A red pointer must join the invisible beam of our laser marker. A glass, 18 wide, 16 high and 2 thick, stands at 45 degrees, passes the laser and reflects the red. Hold both.

Origin: where the two axes cross, 20.5 above the head's floor; x right, y back. The 5 mm laser beam comes from the back, 0.7 left of the axis on which it leaves. The pointer, 9 x 20, shines in from the right and must tip 3 degrees each way for aiming.

The scanner's face stands at y -12 and the expander's at y 16. At each, a foam ring, 20 outside, 13 inside and 3 thick, should be squeezed to 2 to keep dust out. M3 x 16 countersunk screws rise through the floor, 9.5 thick, at (2,-6) and (18,10). A circuit board hangs 40 above the floor; its key hole is at (19,0).

No load but the parts' own weight; the aim must survive the lift's motion. 2,000 yearly.

Glass and pointer must keep their angle to each other, so one milled block of 6061 holds both. It is 24 long, which leaves 2 mm for the foam at either end, and anodised black.

The glass goes in from below, into a slot at 45 degrees. Its reflecting face lies on the flank that passes through the crossing of the axes, and its top meets the slot's roof, so nothing needs measuring. The floor then shuts the slot against dust. The beam's hole is 10, enough for 5 mm of light with its 0.7 shift.

The pointer's nose pivots in a 9.1 seat only 1.5 long. Behind it the bore is 10.5, so 0.75 of room up to the mouth's chamfer, 14.5 from the nose, allows 3 degrees. Two M3 screws, one upright under the board's key hole and one from the rear, push the pointer against a sprung ball plunger opposite both. The plunger's M4 thread starts on a face milled at 45 degrees, so it enters square.

The model, in CadQuery:

```python
"""Combiner holder. The origin lies on the head's floor, BEAM_H under the crossing of the axes."""

import cadquery as cq

LEAD_IN = 0.5
FLOOR_T = 9.5
BEAM_H = 20.5
COMBINER_H, COMBINER_GLASS, APERTURE = 31, (18, 16, 2), 10
COMBINER_PLAN, COMBINER_HOLES, COMBINER_CHAMFER, GLASS_SLOT = ((-14, 24), (-10, 14)), [(2, -6), (18, 10)], 0.5, 7
POINTER_X = 9
POINTER_D = 9
POINTER_WAY = 6
POINTER_SEAT, POINTER_SEAT_L, POINTER_ROOM, POINTER_LEVER = 9.1, 1.5, 10.5, 10  # its nose pivots in the seat; two screws tip it 3 degrees each way
PLUNGER_D = 4
PLUNGER_L = 9
PLUNGER_OUT = 0.4
PLUNGER_FACE, PLUNGER_FACE_L = 10.5, 10  # a slanted face for its thread: so far from the pointer's axis, and so long
PITCH = {3: 0.5}
SCREW_D = 3
OPTICS_SCREW_L = 16
POINTER_SCREW_L = 6
SPARE = 2  # in a blind hole, the pitches that the tap runs past the tip, and the drill past the tap

width, height, _ = COMBINER_GLASS
(x0, x1), (y0, y1) = COMBINER_PLAN
mouth = x1 - POINTER_X
lever_x = POINTER_X + POINTER_LEVER

holder = (
    cq.Workplane("XY")
    .box(x1 - x0, y1 - y0, COMBINER_H, centered=False)
    .translate((x0, y0, 0))
    .edges("|Z")
    .chamfer(COMBINER_CHAMFER)
)

# one flank carries the glass, and the floor shuts the slot
glass_slot = (
    cq.Workplane("XY")
    .transformed(rotate=(0, 0, 45))
    .center(0, GLASS_SLOT / 2)
    .slot2D(width + GLASS_SLOT, GLASS_SLOT)
    .extrude(BEAM_H + height / 2)
)
aperture = cq.Workplane("XZ", origin=(0, 0, BEAM_H)).circle(APERTURE / 2).extrude(COMBINER_H, both=True)
holder = holder.cut(glass_slot).cut(aperture)

# the pointer's stepped bore, with a chamfer at its mouth
pointer_bore = (
    cq.Workplane("XY", origin=(POINTER_X, 0, BEAM_H))
    .polyline([
        (-POINTER_X, 0),
        (-POINTER_X, POINTER_WAY / 2),
        (0, POINTER_WAY / 2),
        (0, POINTER_SEAT / 2),
        (POINTER_SEAT_L, POINTER_SEAT / 2),
        (POINTER_SEAT_L, POINTER_ROOM / 2),
        (mouth - LEAD_IN, POINTER_ROOM / 2),
        (mouth, POINTER_ROOM / 2 + LEAD_IN),
        (mouth, 0),
    ])
    .close()
    .revolve(360, (0, 0, 0), (1, 0, 0))
)
holder = holder.cut(pointer_bore)

# the plunger looks at the pointer from below, at 45 degrees
plunger = cq.Workplane(cq.Plane(origin=(lever_x, 0, BEAM_H), xDir=(1, 0, 0), normal=(0, -1, -1)))
plunger_face = (
    plunger.workplane(offset=PLUNGER_FACE)
    .center(mouth - PLUNGER_FACE_L / 2 - POINTER_LEVER, 0)
    .rect(PLUNGER_FACE_L, 2 * COMBINER_H)
    .extrude(COMBINER_H)
)
plunger_bore = plunger.workplane(offset=POINTER_D / 2).circle(PLUNGER_D / 2).extrude(PLUNGER_L + PLUNGER_OUT)
holder = holder.cut(plunger_face).cut(plunger_bore)

# the pointer's two screws, from above and from the rear
upper_screw = (
    cq.Workplane("XY", origin=(lever_x, 0, BEAM_H + POINTER_D / 2))
    .circle(SCREW_D / 2)
    .extrude(2 * POINTER_SCREW_L)
)
rear_screw = (
    cq.Workplane("XZ", origin=(lever_x, POINTER_D / 2, BEAM_H))
    .circle(SCREW_D / 2)
    .extrude(-2 * POINTER_SCREW_L)
)
holder = holder.cut(upper_screw).cut(rear_screw)

# blind threads for the screws through the floor, with the tap drill's extra depth
pitch = PITCH[SCREW_D]
thread_depth = OPTICS_SCREW_L + SPARE * pitch - FLOOR_T
holes = cq.Workplane("XY").pushPoints(COMBINER_HOLES)
threads = holes.circle(SCREW_D / 2).extrude(thread_depth)
drills = (
    cq.Workplane("XY")
    .pushPoints(COMBINER_HOLES)
    .circle((SCREW_D - pitch) / 2)
    .extrude(thread_depth + SPARE * pitch)
)
holder = holder.cut(threads).cut(drills)

result = holder
```
